At the nose of a robot arm, a toothed belt turns round an idler. Please design the piece that carries this idler and lets the fitter tension the belt.

Datum: the top front left corner of the arm's spine, a plate 9.5 mm thick; x right, y rearward, z up.

- Spine: M4 threads in its top edge at x = 4.8, y = 9 and 25.
- Idler axis: x = 22.1, y = 13, upright. The belt's middle is at z = -10.5. The idler's post has a 12 mm foot that bears upward at z = 0, and an M3 screw comes up through it, 4.5 mm past that face.
- Adjustment: at least 1.5 mm each way along y.
- Load: up to 90 N rearward at the belt.
- Room: the arm's cover at y = -4.5, a passing motor at x = 37, a sheet shelf from y = 35 at z = 0.

Dry indoor use. 100 a year.

The idler hangs 17.3 mm to the side of the spine's screws, so the piece is a small flat bracket lying on the spine's edge. I mill it from 6.35 mm aluminium 6061 plate. That thickness takes the whole 4.5 mm of the idler's M3 screw in a tapped through hole, without a nut on top.

Tensioning is by two slots, 4.5 mm wide with 4 mm between end centres: 2 mm each way. The rear edge is at y = 33, so at full rearward shift it just reaches the shelf.

The belt turns the plate with 90 x 17.3 = 1,560 N·mm. Over screws 16 mm apart that is 97 N sideways at each. With half of the 90 N pull along the slots, 45 N, each carries 107 N, which the clamped M4 screws hold by friction. The plate is 29 mm wide at the idler, enough to back the whole 12 mm foot, and its rear corner is cut off at a slant.

The model, in build123d:

```python
"""Y idler plate. The brief's datum, the spine's top front left corner, lies at (0, -357, 100) here."""

from dataclasses import dataclass
from functools import cache
from build123d import *

UP, DOWN, RIGHT, LEFT, REAR, FRONT = (Vector(v) for v in ((0, 0, 1), (0, 0, -1), (1, 0, 0), (-1, 0, 0), (0, 1, 0), (0, -1, 0)))
CUT = Mode.SUBTRACT
T6 = 6.35
T10 = 9.53
PITCH = {2: 0.4, 2.5: 0.45, 3: 0.5, 4: 0.7, 5: 0.8, 6: 1, 8: 1.25}
CLEAR = {2: 2.4, 2.5: 2.9, 3: 3.4, 4: 4.5, 5: 5.5, 6: 6.6, 8: 9}
POINT = 0.3  # a drill's point, in diameters
HOLES = []  # the holes cut so far, from which the shop's programs take their cycles


@dataclass
class Screws:
    """A pattern of like screws. at: on the outer face of the clamped piece, which looks toward way; grip: from there to the thread; sink: counterbore depth."""

    kind: str
    m: float
    length: float
    way: Vector
    at: list
    grip: float
    sink: float = 0

    def below(self, depth):
        return [Vector(p) - self.way * depth for p in self.at]

    @property
    def name(self):
        return f"{self.kind} screw M{self.m:g}x{self.length:g}"


def grid(xs, ys, zs):
    return [(x, y, z) for x in xs for y in ys for z in zs]


MGN12 = dict(w=12, h=8, pitch=25, rows=[0], sink=4.5, bore=6, block=(27, 45.4), top=13, under=3, holes=(20, 20), m=3, deep=3.5, ends=7)
GT2 = dict(name="GT2", pitch=2, back=0.63, tooth=0.75, root=1.1, crest=0.7, groove=1.2, teeth=32, r=9.93)  # on Y
SPINE_NOSE = -357
SPINE_TOP = 100
Y_MOTOR, Y_CENTRES = (2 * T10 + MGN12["top"] - GT2["r"], 0), 344  # one run of the belt lies on the Y carriage's face
Y_IDLER = (Y_MOTOR[0], Y_MOTOR[1] - Y_CENTRES, SPINE_TOP)
Y_IDLER_SCREWS = Screws("Cap", 4, 14, UP, grid([T10 / 2], (-348, -332), [SPINE_TOP + T6]), T6)


def facing(way, points, along=None):
    return [Location(Plane(Vector(p), x_dir=along, z_dir=way)) for p in points]


def outline(plane, *corners):
    """A sketch through corners (u, v), or (u, v, radius)."""
    with BuildSketch() as sketch:
        Polygon(*[c[:2] for c in corners], align=None)
        for u, v, radius in (c for c in corners if len(c) == 3):
            fillet(sketch.vertices().sort_by_distance((u, v, 0))[0], radius)
    return plane * sketch.sketch


def level(z):
    return Plane.XY.offset(z)


@cache
def turned(*steps):
    """A solid of revolution about z through (diameter, z)."""
    with BuildPart() as solid:
        revolve(outline(Plane.XZ, *[(d / 2, z) for d, z in steps]), Axis.Z)
    return solid.part


def place(shape, way, points, mode=Mode.ADD, along=None):
    with Locations(*facing(way, points, along)):
        add(shape, mode=mode)


def hole(way, points, steps, **cycle):
    """Holes through steps of (diameter, depth), in a face that looks toward way."""
    end = [(0, steps[-1][1])] if steps[-1][0] else []
    place(turned(*[(d, -depth) for d, depth in [(0, 0), *steps, *end]]), way, points, CUT)
    HOLES.extend(dict(at=Vector(p), way=way, **cycle) for p in points)


def tap(way, points, m, depth, blind=False):
    """A blind thread is tapped 1.5 pitches past depth and drilled 1.6 pitches past that."""
    core, thread = round(m - PITCH[m] + 0.001, 2 if m < 3 else 1), depth + 1.5 * PITCH[m] * blind
    end = thread + 1.6 * PITCH[m] * blind
    hole(way, points, [(m, 0), (m, thread)] + blind * [(core, thread), (core, end), (0, end + POINT * core)], d=core, depth=end, blind=blind, tap=(m, thread))


with BuildPart() as part:
    extrude(outline(level(SPINE_TOP), (0, SPINE_NOSE), (29, SPINE_NOSE, 5), (29, -337, 5), (12, -324, 3), (0, -324)), T6, dir=UP)
    with BuildSketch(level(SPINE_TOP)):  # slots that tension the belt
        with Locations(*[p[:2] for p in Y_IDLER_SCREWS.at]):
            SlotCenterToCenter(4, CLEAR[4], rotation=90)
    extrude(amount=T6, mode=CUT)
    tap(DOWN, [Y_IDLER], 3, T6)

result = part.part
```
